Under the cargo covers of a transport robot, stiffeners run from side to side so that 3 mm sheet can carry crates.

Datum: the cover's underside and the vehicle's centre line.
- The cover's underside rests on the stiffener's top.
- The hatch opening reaches 362 mm to each side; the stiffener drops into it with the cover.
- At each end, a plate above the cover leads the load to a screw 376 mm from the centre line.
- Cables lie 36 mm below the cover and must not be touched under load.
- Worst load: 4.9 kN on a cover with a single stiffener, which takes half, evenly spread.
- 800 are needed a year; crews lift the covers by hand.

Depth is what limits this beam: 36 mm, less its own sag. A square tube of 30 × 30 × 1.5 mm leaves 6 mm over the cables.

Between the screws the span is 752 mm, so the moment is 2,450 N × 752 mm / 8 = 230 N m. The tube's section modulus is about 1,470 mm³, which gives 157 MPa. In S355 that is less than half the yield. The sag is about 3 mm, half of the gap. A solid bar of the same depth would be several times heavier, on a cover that people lift.

It is sawn square at 714 mm, which leaves 5 mm to the hatch's edge at each end, enough to drop the cover in without aiming. The flat top gives two long weld lines to the sheet.

The part in build123d (millimetres):

```python
"""Cover rib. It runs along Z from one sawn end, with the middle of the tube at X = Y = 0.
The cover's underside lies at Y = -15, and the vehicle's centre line crosses at Z = 357."""

import math
from build123d import *

def sin(degrees):
    return math.sin(math.radians(degrees))


def cos(degrees):
    return math.cos(math.radians(degrees))


def tan(degrees):
    return math.tan(math.radians(degrees))


WHEEL_W = 236
CLEAT_H = 30
CLEAT_T = 3
CLEAT_ANGLE = 30
CENTRE_T = 8
WHEEL_COLLAR = (194, 4)
CONE_DEPTH = 32
PLATE_T = 3
SHEET_T = 3
TAIL_T = 5
HULL_U = 410
INNER_U = HULL_U - PLATE_T
TAIL_X = -830
WELL_X = 430
DECK_Z, DECK_U, DECK_KNEE_X, DECK_FALL, DECK_BEND_R = 840, 690, -555, 24, 6
CORNER_X, CORNER_ANGLE = -584, 30
CORNER_U = DECK_U - (CORNER_X - TAIL_X) * tan(CORNER_ANGLE)
NOSE_TOP = (525, 862)
NOSE_ANGLE = 33
HATCH_U = 362
RIB_U = HATCH_U - 5
TUBE, THIN_TUBE = 30, 20
RAIL_TOP_Z = 1225
RAIL_UNDER_Z = RAIL_TOP_Z - TUBE
FOOT_H = 100
TAIL_FOOT_Z = 810
SPIGOT_L = 110
SPIGOT_PLAY = 1
SIDE_POSTS_X = (-535, -45)
TAIL_RAIL_X = TAIL_X + TUBE / 2
TAIL_POSTS_U = (INNER_U + TUBE / 2, CORNER_U - TUBE / 2)
THIN_POST_U, GATE_POST_U, GATE_GAP, PLUG_HEAD = 646, 355, 6, 4
MAST_D = 22
MAST_TOP_Z = 1330
MAST_WALL, MAST_FOOT_Z = 4, 740
GATE_RAIL_U = INNER_U - GATE_GAP - 2 * PLUG_HEAD
HINGE_U = 360
KNUCKLE_T = 8
KNUCKLE_U = HINGE_U - 1 - KNUCKLE_T
ANGLE, ANGLE_T = 45, 3
BASKET_U, BASKET_X, BASKET_TOP_Z, BASKET_RISE, BASKET_START = 674, 1040, 1043, 25, 5
UPRIGHT_X = 1016
FOOT_BAR_W = 50
BEARING_BORE = 50
CONE_W = 20
OUTER_CONE_U = 398
INNER_CONE_U = 266
SHIM = (BEARING_BORE, 62, 0.6)
SPACER_U = INNER_CONE_U + CONE_W + SHIM[2]
SPACER_L = OUTER_CONE_U - CONE_W - SPACER_U
GIRDER_U = 269
GIRDER_T = 4
BAY_U = GIRDER_U + GIRDER_T
ROWS_U = (203, 245)
FOOT_BOLTS = (84, 118)
SEAT_BAR = 25
IDLER_SHAFT_D = 20
GUIDE_T = 15
GUIDES_U = (2 * ROWS_U[1] - GIRDER_U - GUIDE_T, BAY_U)
SHAFT_OVER = 3
BEARER = (25, 8, 400)


def wing_z(x, below=0):
    """Top of the deck's falling wings, or a face so far below it."""
    r = DECK_BEND_R + SHEET_T - below
    return DECK_Z - SHEET_T - DECK_BEND_R + r * cos(DECK_FALL) - (DECK_KNEE_X - r * sin(DECK_FALL) - x) * tan(DECK_FALL)


def nose_z(x, above=0):
    """Top of the nose plate, or a plane so far above it."""
    return NOSE_TOP[1] + above / cos(NOSE_ANGLE) - (x - NOSE_TOP[0]) * tan(NOSE_ANGLE)


def outline(points, mode=Mode.ADD):
    """A polygon in the open sketch; a third number rounds that corner."""
    if sum(a[0] * b[1] - a[1] * b[0] for a, b in zip(points, [*points[1:], points[0]])) < 0:
        points = points[::-1]
    face = Face(Wire.make_polygon([(p[0], p[1], 0) for p in points]))
    for p in points:
        if len(p) > 2:
            face = face.fillet_2d(p[2], [face.vertices().sort_by_distance((p[0], p[1], 0))[0]])
    add(face, mode=mode)


SQUARE = {"type": "box", "w": TUBE, "h": TUBE, "wall": 1.5, "r": 3}
THIN = {"type": "box", "w": THIN_TUBE, "h": THIN_TUBE, "wall": 1.5, "r": 3}
EQUAL_ANGLE = {"type": "angle", "w": ANGLE, "h": ANGLE, "wall": ANGLE_T}
CLEAT_STOCK = {"type": "angle", "w": CLEAT_H, "h": CLEAT_H, "wall": CLEAT_T}
RAIL_BEND_X = CORNER_X + TUBE / 2 * tan(CORNER_ANGLE / 2)
RAIL_CORNER_U = CORNER_U - TUBE / 2 * tan(45 - CORNER_ANGLE / 2)
BASKET_END = (BASKET_X - NOSE_TOP[0]) / cos(NOSE_ANGLE)
BRACE_X = BASKET_X - (BASKET_TOP_Z - nose_z(BASKET_X, ANGLE_T)) / (tan(BASKET_RISE) + tan(NOSE_ANGLE))
BRACE_L, BRACE_FOOT = (BASKET_X - BRACE_X) / cos(BASKET_RISE), 90 - NOSE_ANGLE - BASKET_RISE
BASKET_POST_U, BASKET_BEAM_Z = BASKET_U - 2 * ANGLE_T, BASKET_TOP_Z - ANGLE_T
BASKET_POST_L = BASKET_TOP_Z - ANGLE_T / cos(BASKET_RISE) - nose_z(BASKET_X, ANGLE_T)
LENGTHS = {
    "side_rail": (SQUARE, WELL_X - RAIL_BEND_X, 0, -CORNER_ANGLE / 2),
    "corner_rail": (SQUARE, (RAIL_BEND_X - TAIL_RAIL_X) / cos(CORNER_ANGLE), CORNER_ANGLE / 2, CORNER_ANGLE / 2 - 45),
    "tail_rail": (SQUARE, RAIL_CORNER_U - INNER_U, 45 - CORNER_ANGLE / 2, 0),
    "cross_rail": (SQUARE, 2 * DECK_U, 0, 0),
    "post": (SQUARE, RAIL_UNDER_Z - DECK_Z, 0, 0),
    "side_post": (SQUARE, RAIL_UNDER_Z - DECK_Z - FOOT_H, 0, 0),
    "front_post": (SQUARE, RAIL_UNDER_Z - DECK_Z - TUBE - FOOT_H, 0, 0),
    "tail_post": (SQUARE, RAIL_UNDER_Z - TAIL_FOOT_Z, 0, 0),
    "thin_post": (THIN, RAIL_UNDER_Z - DECK_Z - TUBE - FOOT_H, 0, 0),
    "post_foot": (SQUARE, FOOT_H, 0, 0),
    "tail_foot": (SQUARE, TAIL_FOOT_Z - wing_z(TAIL_RAIL_X), DECK_FALL, 0),
    "thin_foot": (THIN, FOOT_H, 0, 0),
    "post_spigot": ({"type": "tube", "d": TUBE - 2 * SQUARE["wall"] - SPIGOT_PLAY, "wall": 1.5}, SPIGOT_L, 0, 0),
    "thin_spigot": ({"type": "tube", "d": THIN_TUBE - 2 * THIN["wall"] - SPIGOT_PLAY, "wall": 1.5}, SPIGOT_L, 0, 0),
    "side_bar": (THIN, SIDE_POSTS_X[1] - SIDE_POSTS_X[0] - TUBE, 0, 0),
    "corner_bar": (THIN, (SIDE_POSTS_X[0] - TAIL_RAIL_X - TUBE) / cos(CORNER_ANGLE), -CORNER_ANGLE, -CORNER_ANGLE),
    "tail_bar": (THIN, TAIL_POSTS_U[1] - TAIL_POSTS_U[0] - TUBE, 0, 0),
    "front_bar": (THIN, THIN_POST_U - (TUBE + THIN_TUBE) / 2, 0, 0),
    "gate_rail": (SQUARE, 2 * GATE_RAIL_U, 0, 0),
    "gate_sill": (THIN, 2 * KNUCKLE_U, 0, 0),
    "gate_bar": (THIN, GATE_POST_U - TUBE, 0, 0),
    "mast": ({"type": "tube", "d": MAST_D, "wall": MAST_WALL}, MAST_TOP_Z - MAST_FOOT_Z, 0, 0),
    "left_runner": (EQUAL_ANGLE, BASKET_END - BASKET_START, 0, -NOSE_ANGLE),
    "right_runner": (EQUAL_ANGLE, BASKET_END - BASKET_START, NOSE_ANGLE, 0),
    "left_brace": (EQUAL_ANGLE, BRACE_L, BASKET_RISE, -BRACE_FOOT),
    "right_brace": (EQUAL_ANGLE, BRACE_L, BRACE_FOOT, -BASKET_RISE),
    "left_basket_post": (EQUAL_ANGLE, BASKET_POST_L, NOSE_ANGLE, -BASKET_RISE),
    "right_basket_post": (EQUAL_ANGLE, BASKET_POST_L, BASKET_RISE, -NOSE_ANGLE),
    "basket_beam": (EQUAL_ANGLE, 2 * (BASKET_POST_U - ANGLE), 0, 0),
    "basket_upright": (SQUARE, BASKET_BEAM_Z - ANGLE_T - nose_z(UPRIGHT_X, ANGLE_T), -NOSE_ANGLE, 0),
    "foot_bar": ({"type": "rect", "w": FOOT_BAR_W, "h": ANGLE_T}, 2 * (BASKET_U - ANGLE), 0, 0),
    "cover_rib": (SQUARE, 2 * RIB_U, 0, 0),
    "floor_ledger": (THIN, WELL_X - TAIL_X - TAIL_T, 0, 0),
    "left_cleat": (CLEAT_STOCK, WHEEL_W / 2 / cos(CLEAT_ANGLE), CLEAT_ANGLE, CLEAT_ANGLE),
    "right_cleat": (CLEAT_STOCK, WHEEL_W / 2 / cos(CLEAT_ANGLE), -CLEAT_ANGLE, -CLEAT_ANGLE),
    "bearer": ({"type": "rect", "w": BEARER[0], "h": BEARER[1]}, BEARER[2], 0, 0),
    "cradle_seat": ({"type": "rect", "w": SEAT_BAR, "h": SEAT_BAR}, 2 * (FOOT_BOLTS[0] + SEAT_BAR / 2), 0, 0),
    "idler_shaft": ({"type": "round", "d": IDLER_SHAFT_D}, GUIDES_U[1] - GUIDES_U[0] + GUIDE_T + 2 * SHAFT_OVER, 0, 0),
    "wheel_collar": ({"type": "tube", "d": WHEEL_COLLAR[0], "wall": WHEEL_COLLAR[1]}, CONE_DEPTH - CENTRE_T, 0, 0),
    "bearing_spacer": ({"type": "tube", "d": 57, "wall": 3}, SPACER_L, 0, 0),
}
name = "cover_rib"

stock, length, start, end = LENGTHS[name]
with BuildPart() as bar:
    with BuildSketch(Plane.XY.offset(-ANGLE)):
        if stock["type"] == "box":
            RectangleRounded(stock["w"], stock["h"], stock["r"])
            RectangleRounded(stock["w"] - 2 * stock["wall"], stock["h"] - 2 * stock["wall"], stock["r"] - stock["wall"], mode=Mode.SUBTRACT)
        elif stock["type"] == "angle":
            outline([(0, 0), (stock["w"], 0), (stock["w"], stock["wall"]), (stock["wall"], stock["wall"]), (stock["wall"], stock["h"]), (0, stock["h"])])
        elif stock["type"] == "tube":
            Circle(stock["d"] / 2)
            Circle(stock["d"] / 2 - stock["wall"], mode=Mode.SUBTRACT)
        elif stock["type"] == "round":
            Circle(stock["d"] / 2)
        else:
            Rectangle(stock["w"], stock["h"])
    extrude(amount=length + 2 * ANGLE)
    split(bisect_by=Plane((0, 0, 0), z_dir=(-sin(start), 0, cos(start))), keep=Keep.TOP)
    split(bisect_by=Plane((0, 0, length), z_dir=(-sin(end), 0, cos(end))), keep=Keep.BOTTOM)

result = bar.part
```
